Two of these guide a robot's front bumper, which slides back 4 mm on two stainless pins of 6 mm, 172 mm apart; in a corner hit one pin moves and the other stays. Each stands on a base plate with its pin's axis 10 mm up, between a spring of 9 mm diameter in front and, 18 mm behind that, the pin's 10 mm head, which stops the bumper's return. A light switch 28 mm wide sits 20 mm above the plate, and plate and switch both have M4 screws 9.5 mm either side of the pin, entering 8 mm from below and 7.5 mm from above. At full travel a rib on the bumper, 1.8 x 9.8 mm at its tip, strikes the front 10 mm beside the pin, with up to 400 N. Dust and damp; 4,000 a year.

Acetal slides on stainless steel without grease and hardly swells in the damp. The shape is a plain block, so I saw it from bar, drill it in a jig and mill its guide; no mould is needed.

The neighbours set 18 mm of length and 20 mm of height. A width of 30 mm supports the switch and gives the rib something to strike: 400 / 17.6 mm² = 23 MPa.

The guide is a slot, 7.3 mm wide and 6.3 mm high. In a corner hit the pins skew by 4 in 172, which is 0.4 mm over the block's length. The 1.3 mm of sideways play takes this, where a close round bore would jam. Upward the play is only 0.3 mm, so the bumper hardly droops.

Two M4 threads run right through. The screws from below and above share them and stay 4.5 mm apart.

The part in FreeCAD (millimetres):

```python
"""Bumper block."""

import FreeCAD as App
import Part
from FreeCAD import Vector

BUMPER_Z = 48
BUMPER_BLOCK = (30, 18, 20)
BUMPER_GUIDE = (7.3, 6.3)  # a slot, so that the pins don't wedge when a corner is hit
BLOCK_SCREW_X = 9.5
PLATE = 4
BASE_Z = 34
BASE_TOP = BASE_Z + PLATE
SIDES = (1, -1)

length, width, height = BUMPER_BLOCK
block = Part.makeBox(length, width, height, Vector(-length / 2, -width / 2, 0))

r = BUMPER_GUIDE[1] / 2
x = BUMPER_GUIDE[0] / 2 - r
y = -width
z = BUMPER_Z - BASE_TOP
outline = Part.Wire([
    Part.LineSegment(Vector(-x, y, z - r), Vector(x, y, z - r)).toShape(),
    Part.Arc(Vector(x, y, z - r), Vector(x + r, y, z), Vector(x, y, z + r)).toShape(),
    Part.LineSegment(Vector(x, y, z + r), Vector(-x, y, z + r)).toShape(),
    Part.Arc(Vector(-x, y, z + r), Vector(-x - r, y, z), Vector(-x, y, z - r)).toShape(),
])
guide = Part.Face(outline).extrude(Vector(0, 2 * width, 0))
block = block.cut(guide)

for s in SIDES:
    block = block.cut(Part.makeCylinder(4 / 2, height, Vector(s * BLOCK_SCREW_X, 0, 0)))  # M4

result = block
Part.show(result)
```
